Please design the cover that hides and protects the tripod socket at the front of a pair of binoculars. Users take it off with their fingers and put it back, outdoors, sometimes with cold hands.

The socket is 1/4-20 UNC with 7.5 mm of full thread, in a flat metal face 15.5 mm across. Two 1.6 mm spanner holes lie in that face, 6 mm either side of centre, and should be hidden. Round it, 0.6 mm further back, is a hinge knuckle 20 mm across that turns when the binoculars are folded; the cover must not rub on it.

We'll buy a steel stud, 1/4-20 and 9.5 mm long, for the thread. Only finger torque acts on it. Plan for 50,000 a year.

Only the stud needs metal. The rest is an ABS cap, moulded round the stud, so that no second operation is needed. The stud's own thread keeps it from pulling out, but not from turning: with a plain round stud, only friction would stop the cap from unscrewing and leaving the stud in the socket. So please order the stud with two flats, 4.5 mm apart, along the first 3 mm of its buried end; the ABS fills in against them and keys the stud both ways. The stud is buried for 3.5 mm and stands out 6 mm, which stays clear of the socket's 7.5 mm depth.

The cap is 23.2 mm across, enough to cover both the face and the 20 mm knuckle and to give fingers a grip. A central boss, about 10 mm across, bears on the metal face just inside the spanner holes. The outer rim ends level with the boss, so it stays 0.6 mm clear of the turning knuckle.

Between boss and rim the cap is hollow. Front wall, rim and boss are all about 2 mm thick, so the moulding cools evenly and does not sink. Only against the stud's flats does the boss grow to 2.9 mm; a slight sink may show on the front there, opposite the boss's foot, but it does not affect the fit. The cap is 5.6 mm high, with a 0.6 mm radius on the front edge.

The part in OpenSCAD (millimetres):

```openscad
/*
Tripod cap. Moulded round its stud. Its front is at z = 0; the socket's metal face lies at z = CAP_H.
*/

$fn = 96;

CAP_D = 23.2;
CAP_H = 5.6;
TRIPOD_THREAD = 6.35;
STUD_L = 9.5;
STUD_OUT = 6;
FLATS = 4.5;  // across the two flats on the stud's buried end
FLATS_L = 3;

r = CAP_D / 2;
stud = TRIPOD_THREAD / 2;
floor_z = CAP_H + STUD_OUT - STUD_L;
eps = 0.01;

// arc of the given radius that rounds corner p on the way from a to b
function fillet(a, p, b, radius, steps = 24) =
    let (
        u = (a - p) / norm(a - p),
        v = (b - p) / norm(b - p),
        half = acos(u * v) / 2,
        centre = p + (u + v) / norm(u + v) * radius / sin(half),
        from = p + u * radius / tan(half) - centre,
        start = atan2(from[1], from[0]),
        sweep = -sign(cross(u, v)) * (180 - 2 * half)
    )
    [for (i = [0 : steps])
        let (angle = start + sweep * i / steps)
        centre + radius * [cos(angle), sin(angle)]];

module cap() {
    rotate_extrude()
        polygon(concat(
            [[0, 0]],
            // outer bottom edge
            fillet([0, 0], [r - 0.1, 0], [r, CAP_H], 0.6),
            [[r, CAP_H], [r - 1.9, CAP_H]],
            // both corners of the groove's floor
            fillet([r - 1.9, CAP_H], [r - 2, floor_z], [stud + 2, floor_z], 0.5),
            fillet([r - 2, floor_z], [stud + 2, floor_z], [stud + 1.9, CAP_H], 0.5),
            [
                [stud + 1.9, CAP_H],
                [stud, CAP_H],
                [stud, floor_z],
                [0, floor_z]
            ]
        ));
}

// the ABS that fills in against the stud's flats; its outer corners lie within the boss
module keys() {
    for (side = [-1, 1])
        translate([0, side * (FLATS + 1.2) / 2, floor_z - eps])
            linear_extrude(FLATS_L + eps)
                square([5, 1.2], center = true);
}

union() {
    cap();
    keys();
}
```
